The sensor box of a survey drone is pushed up into its mount from below, often without a clear view. Four guides, two in front and two behind, should gather it in and steady it in flight. Design the guide: 480 a year.

Measure from the middle of the latched box, z up, y outward, in mm. Each guide hangs on a round post, 9 across, with a flat at y 34.7 from z 31.5 up to a shoulder at z 38. An M2.5 screw enters the flat at z 34.7. The box carries glide pads, 13 wide, from z −14.5 to 14.5, with their faces at y 34.5 and their ends ramped.

In a hard landing the box can push sideways with 9.5 N, shared by two guides. While it is being fitted, one guide may take all of that at its lower end. Leave a thread near that end for a lens guard.

It has to catch the box early, so I let it hang to z −38, well below the pads. That makes a bar of 8 x 4 x 76 mm. Its inner face lies on the post's flat, 0.2 mm off the pads: close enough to steady the box, loose enough to slide. The top butts against the post's shoulder, so one screw holds the bar and can't let it turn.

The worst section is at that screw's 2.9 mm hole. With 9.5 N at the lower end, 72.7 mm away, it sees 0.69 N m / 13.6 mm³ = 51 MPa. I mill the bar from 7075, which yields only near 500 MPa, so after a careless knock it springs back where softer aluminium would stay bent.

A ramp at the lower inner edge, 2.5 mm deep and 30° steep from the vertical, gathers the box in. The lower corners are rounded 3 mm. An M2.5 thread 4 mm above the end takes the lens guard.

CAD program (build123d, mm):

```python
"""Guide bar. Its inner face lies on y = 0, which is the brief's y 34.7, and outward is -y; z is the brief's."""

import math
from build123d import *

Y = Vector(0, 1, 0)
CLEAR = {2: 2.4, 2.5: 2.9, 3: 3.4, 4: 4.5}  # clearance holes
BAR = (8, 4, 76)
BAR_TOP = 38
BAR_SCREW_Z = 34.7
BAR_END_Z = BAR_TOP - BAR[2] + 4
BAR_RAMP = 2.5
RAMP_ANGLE = 30
BOTTOM = (Align.CENTER, Align.CENTER, Align.MIN)


def outline(points, plane=Plane.XY):
    """A sketch from corners (u, v) or (u, v, radius)."""
    if sum(a[0] * b[1] - b[0] * a[1] for a, b in zip(points, points[1:] + points[:1])) < 0:
        points = points[::-1]
    with BuildSketch(plane) as sketch:
        Polygon(*[p[:2] for p in points], align=None)
        for p in points:
            if len(p) > 2:
                fillet(sketch.vertices().sort_by_distance((p[0], p[1], 0))[0], p[2])
    return sketch.sketch


def rods(places, way, d, length, mode=Mode.ADD):
    with Locations(*[Location(Plane(Vector(p), z_dir=way)) for p in places]):
        Cylinder(d / 2, length, align=BOTTOM, mode=mode)


def holes(places, way, d, depth):
    rods(places, way, d, depth, Mode.SUBTRACT)


def across_y(y):
    """The x-z plane at y; what is extruded from it runs toward -y."""
    return Plane.XZ.offset(-y)


wide, thick, long = BAR
with BuildPart() as part:
    extrude(outline([(-wide / 2, BAR_TOP), (wide / 2, BAR_TOP), (wide / 2, BAR_TOP - long, 3), (-wide / 2, BAR_TOP - long, 3)], across_y(0)), thick)
    end = BAR_TOP - long
    extrude(outline([(0, end), (0, end + BAR_RAMP / math.tan(math.radians(RAMP_ANGLE))), (-BAR_RAMP, end)], Plane.YZ), wide, both=True, mode=Mode.SUBTRACT)
    holes([(0, 0, BAR_SCREW_Z)], -Y, CLEAR[2.5], thick)
    holes([(0, 0, BAR_END_Z)], -Y, 2.5, thick)  # takes a lens guard; a screw blanks it

result = part.part
```
